Inside an electrical bay, a sprung index plunger locks a hinged steel strip that carries a door. We need the piece that holds the plunger on the bay's side wall and stops the strip where it shuts.

1. The bay's wall is painted steel sheet, 1.5 mm thick and upright. The piece is fixed to its inner face.
2. The plunger's axis is vertical, 22 mm from that face and 32 mm behind the back of the shut strip.
3. The plunger has an M12 x 1.5 thread, 20 mm long, with a head above and a thin nut below, 18 mm across flats and 6 mm high.
4. Its pin enters a plate on the strip, about 21 mm below the holder's middle.
5. A pull on the door loads the pin with up to 400 N, towards the front.
6. Each unit has one; 300 units a year.

One flat plate can do both jobs, if its front edge lies exactly where the strip's back must stop. So the edge is 32 mm in front of the plunger's hole, and no separate stop is needed.

The plate is 34 x 46 mm, cut by laser from 3 mm DC01 steel and welded to the wall along its 46 mm side. The hole is 13 mm, for the M12 thread with some play. From its centre the plate goes on for 12 mm sideways, enough to carry the nut.

The pin is loaded below the plate, which twists it: 400 N x 21 mm = 8.4 N m. Between hole and wall that gives 3 x 8,400 / (46 x 3²) = 61 MPa of shear. Even the softest DC01, with a yield point of 140 MPa, stands about 80 MPa in shear.

Plate and nut take 9 of the thread's 20 mm. The edges are tumbled before welding and coating.

The model, in FreeCAD:

```python
"""Bay tab. Its front edge is the strip's stop; the plunger is set in its wide hole."""

import FreeCAD as App
import Part
from FreeCAD import Vector

PLUNGER_IN = (22, 32)
TAB_T = 3

left = PLUNGER_IN[0]
right = 12
hole = 13

plate = Part.makeBox(
    left + right, PLUNGER_IN[1] + 14, TAB_T, Vector(-left, -PLUNGER_IN[1], -TAB_T)
)
plate = plate.cut(Part.makeCylinder(hole / 2, TAB_T, Vector(0, 0, -TAB_T)))

result = plate
Part.show(result)
```
